- What it does: sets how far a pen's nib stands out of its holder, and centres it, each time a pen is changed.
- Datum: the stop inside the holder's tube. The tube's bore is 15.5 mm; the stop is a lip with a 13.5 mm opening.
- Pen: barrel 13 mm. A flat shoulder 22 mm behind the nib steps down to a nose 11 mm across, which tapers toward the nib.
- Nib: 5.7 mm beyond the datum, toward the paper.
- Three M3 screws clamp the pen 43 mm above the datum, so this part needs no fastening of its own. Two of them are set to the barrel and held by removable thread locker; their tips stand 1.25 mm inside the tube's bore.
- Other makes of pen will need other versions, so it must slide out by hand.
- Load: a light push as the pen is put in. Ink may reach it.
- Quantity: 20 a year.

The pen's shoulder must stop 22 - 5.7 = 16.3 mm above the lip. A flat stop would set the height but leave the pen loose sideways, so the seat ends in a 45 degree cone that catches the shoulder's 13 mm edge and centres it.

The cone opens from 11.5 to 14.4 mm. The edge meets it 0.7 mm below the top, which makes the seat 17 mm long. The 11.5 mm bore clears the pen's nose.

Outside it measures 15.44 mm, so it slides into the 15.5 mm tube with 0.06 mm of play and rests on the lip. A 0.3 mm chamfer leads it in. The pen holds it down.

The lip lets it out only at the top, past the clamp screws. The two locked ones stand 6.5 mm from the axis and the seat's radius is 7.72 mm, so it can't pass them as they are set. Back all three screws out flush with the bore first; then it slides out by hand. Set the two to the next pen's barrel and lock them again.

Acetal turns cleanly and withstands ink. Outside and cone are cut in one chucking, so the nib runs true to the tube. A seat for another pen needs only new turning sizes.

The model, in CadQuery:

```python
"""Pen seat. The pen's shoulder stops in its cone, which centres the nib and sets how far it stands out. Another make of pen takes a seat of its own."""

import cadquery as cq

LEAD_IN = 0.3
GLIDE_H = 1.2
NIB_PROUD = 1.5
SLEEVE_TO = 38
LINK_T = 4
PEN_TUBE_L = 41
PEN_LIP_L = 2
PEN_SEAT_D = 15.44
PEN_SEAT_BORE = 11.5
PEN_SEAT_MOUTH = 14.4
PEN_D = 13
PEN_NOSE_L = 22
PEN_SEAT_OUT = SLEEVE_TO + LINK_T - PEN_TUBE_L + PEN_LIP_L
PEN_SEAT_L = PEN_NOSE_L - NIB_PROUD - GLIDE_H - PEN_SEAT_OUT + (PEN_SEAT_MOUTH - PEN_D) / 2


def half_section(*points):
    """Radius and height, to revolve about Z."""
    return cq.Workplane("XZ").polyline(points).close()


bore, r, mouth = PEN_SEAT_BORE / 2, PEN_SEAT_D / 2, PEN_SEAT_MOUTH / 2
seat = half_section(
    (bore, 0),
    (r - LEAD_IN, 0),
    (r, LEAD_IN),
    (r, PEN_SEAT_L),
    (mouth, PEN_SEAT_L),
    (bore, PEN_SEAT_L - mouth + bore),
).revolve(360, (0, 0, 0), (0, 1, 0))

result = seat
```
